- Job: left end of a card cutter's frame. It holds four cutter shafts parallel, two beds and two guards.
- Datum: inner face; y from the machine's front, z from the desk.
- Bushes 12 mm across, flanged inside: (81, 27), (81, 49), (109.93, 53.95), (118.87, 74.05). Thrust up to 50 N each.
- Tenons 5 x 1.2, reaching 1.8 mm in: level at (54, 35.9), (93, 35.9); upright at (61.5, 55.2); falling 24° at (100.3, 68.0), (119.9, 59.2); rising 72° at (102.6, 78.6).
- M3 nuts inside: (64.5, 28.5), (121, 28.5), (125.6, 48.6), (96.5, 48), (132.6, 66.8).
- Idler post outside, M4: (107.0, 28.1).
- Thumbwheel hubs, 11.4 mm, lowered from above: (30.8, 48), (80.3, 83.1). The lower wheel turns 3.5 mm outside the datum.
- Base: top at z 6.2, 4.5 mm holes 10 mm outside the datum at y 32, 80, 128.
- Room: y to 141; z to 87 at y 122, 77 at y 139.
- 4,000 a year.

Everything this plate locates lies in one plane, so it is a single laser-cut sheet of DC01 with one bend, zinc plated. At 4,000 a year that needs no press tool.

The lower thumbwheel turns 3.5 mm from the inner face. A 2 mm sheet leaves it 1.5 mm.

The four 12 mm bush seats are reamed after bending, since they set the 22 mm between the shafts of each pair. The tenon slots are 5.25 x 1.45 mm, 0.25 mm larger than the tenons. The tenons place beds and guards, and the M3 screws, in 3.6 mm holes, clamp and earth them.

Both thumbwheel hubs come down from above, so their clearances are half-round saddles of 12.2 mm, open at the top edge.

The foot is bent outward, to where the base has its holes, and carries three M4 clinch nuts. The screws then go in from below, with no nut to hold.

The model, in CadQuery:

```python
"""Left plate. X is y from the machine's front, Y is z from the desk.
Z points into the machine: the outer face is at Z = 0, the datum (inner face) at Z = 2."""

from math import acos, atan2, cos, degrees, hypot, radians, sin
import cadquery as cq

DEPTH = 146
LUG_S = -18.5
WHEEL_HUB_D = 11.4
PLAY = 0.2
CARD = (90, 54, 0.3)
CENTRES, OVERLAP = 22, 1
MODULE = 1
GEAR_TEETH = 22
IDLER_TEETH = 30
BUSH_D = 12
POST_BORE = 4.1
SHEET_T, PLATE_T, BASE_Z = 1.2, 2, 5
BASE_TOP = BASE_Z + SHEET_T
PLATE_BACK, FOOT_L, FOOT_HOLE = DEPTH - 7, 13.5, 6
LEFT_FEET = (32, 80, 128)
BED_DROP = OVERLAP + CARD[2] + 0.2
EAR_HOLE = 5.6
TENON_W, TENON_PLAY = 5, 0.25  # tenons in the frame plates locate beds and guards
GUARD_GAP, GUARD_FRONT = 2, -14.5
GUARD_EAR = 15.5  # one screw at its left end clamps and earths a guard
M3_CLEAR = 3.6
M4_CLINCH = 5.4


def feed_plane(y, z, tilt):
    """Side view of the feed: X the way the paper runs, Y square to it."""
    return cq.Location((y, z, 0), (0, 0, 1), -tilt)


def yz(plane, along, above):
    return (plane * cq.Location((along, above, 0))).toTuple()[0][:2]


class Slot:
    """One pass of the paper."""

    def __init__(self, table, axis, nip, ears, tenons, shield):
        self.nip = nip
        self.ears = ears  # places of the bed's ears
        self.tenons = tenons  # and of its tenons
        self.shield = shield  # the guard's front, from its floor up: each bend's angle and the length after it
        self.top, self.bottom = yz(nip, 0, CENTRES / 2), yz(nip, 0, -CENTRES / 2)
        self.adjuster = yz(table, LUG_S, axis)


LOWER = Slot(
    feed_plane(49.3, 38.5, 0), axis=9.5, nip=feed_plane(81, 38, 0),
    ears=(-16.5, 40), tenons=(-27, 12), shield=[(45, 4.5), (45, 29)])
UPPER = Slot(
    feed_plane(96, 71.7, 18), axis=6, nip=feed_plane(114.4, 64, 24),  # the nip points at the table's back edge
    ears=(16.5,), tenons=(-14.5, 7), shield=[(84, 13)])
SLOTS = (LOWER, UPPER)


def step(centre, distance, angle):
    return centre[0] + distance * cos(radians(angle)), centre[1] + distance * sin(radians(angle))


def bearing(start, end):
    return degrees(atan2(end[1] - start[1], end[0] - start[0]))


IDLER_REACH = MODULE * (GEAR_TEETH + IDLER_TEETH) / 2
SPAN = hypot(UPPER.bottom[0] - LOWER.bottom[0], UPPER.bottom[1] - LOWER.bottom[1])
IDLER_AT = step(LOWER.bottom, IDLER_REACH,
                bearing(LOWER.bottom, UPPER.bottom) - degrees(acos(SPAN / 2 / IDLER_REACH)))


def bed_screws(slot):
    return [yz(slot.nip, along, -BED_DROP - 2 * SHEET_T - EAR_HOLE) for along in slot.ears]


def guard_screw(slot):
    return yz(slot.nip, GUARD_EAR, GUARD_GAP + 2 * SHEET_T + EAR_HOLE)


def mortises(slot):
    """Places in (y, z) of the tenons of a bed and of its guard's front."""
    beds = [slot.nip * cq.Location((along, -BED_DROP - SHEET_T / 2, 0)) for along in slot.tenons]
    front, run = slot.nip * cq.Location((GUARD_FRONT, GUARD_GAP, 0)), 0
    for angle, length in slot.shield:  # the inner radius of a bend is one thickness
        front = (front * cq.Location((-run, 2 * SHEET_T, 0), (0, 0, 1), -angle)
                 * cq.Location((0, -2 * SHEET_T, 0)))
        run = length
    return [*beds, front * cq.Location((-run / 3, SHEET_T / 2, 0))]


SADDLE = WHEEL_HUB_D / 2 + 5


def saddle(slot):
    y, z = slot.adjuster
    return [(y - SADDLE, z), (y + SADDLE, z)]


# the web, in (y, z)
front, back = saddle(LOWER)[0][0], PLATE_BACK
rounded = [(60, 70), (122, 85.5), (PLATE_BACK, 74)]
points = [(front, BASE_TOP), *saddle(LOWER), rounded[0], *saddle(UPPER), *rounded[1:], (back, BASE_TOP)]
web = cq.Sketch().polygon([*points, points[0]])
for y, z in rounded:
    web = web.vertices(cq.selectors.NearestToPointSelector((y, z, 0))).fillet(5).reset()
plate = cq.Workplane("XY").placeSketch(web).extrude(PLATE_T)

# the foot, with an inner bend radius of one thickness
middle = (front + back) / 2
foot = (
    cq.Workplane("XY")
    .box(back - front, PLATE_T, FOOT_L + 2 * PLATE_T, centered=False)
    .edges("|Y and <Z")
    .fillet(2)
    .translate((front, BASE_TOP, -PLATE_T - FOOT_L))
)
plate = (
    plate.union(foot)
    .edges(cq.selectors.NearestToPointSelector((middle, BASE_TOP + PLATE_T, 0)))
    .fillet(PLATE_T)
    .edges(cq.selectors.NearestToPointSelector((middle, BASE_TOP, PLATE_T)))
    .fillet(2 * PLATE_T)
)

# holes and mortises in the web
screws = [at for slot in SLOTS for at in (guard_screw(slot), *bed_screws(slot))]
bushes = [at for slot in SLOTS for at in (slot.top, slot.bottom)]
adjusters = [slot.adjuster for slot in SLOTS]
for places, d in [(screws, M3_CLEAR), (adjusters, WHEEL_HUB_D + 4 * PLAY),
                  (bushes, BUSH_D), ([IDLER_AT], POST_BORE)]:
    plate = plate.cut(cq.Workplane("XY").pushPoints(places).circle(d / 2).extrude(PLATE_T))
plate = plate.cut(
    cq.Workplane("XY")
    .pushPoints([at for slot in SLOTS for at in mortises(slot)])
    .rect(TENON_W + TENON_PLAY, SHEET_T + TENON_PLAY)
    .extrude(PLATE_T)
)

# holes in the foot
result = plate.cut(
    cq.Workplane("XZ", origin=(0, BASE_TOP + PLATE_T, 0))
    .pushPoints([(y, -PLATE_T - FOOT_HOLE) for y in LEFT_FEET])
    .circle(M4_CLINCH / 2)
    .extrude(PLATE_T)
)
```
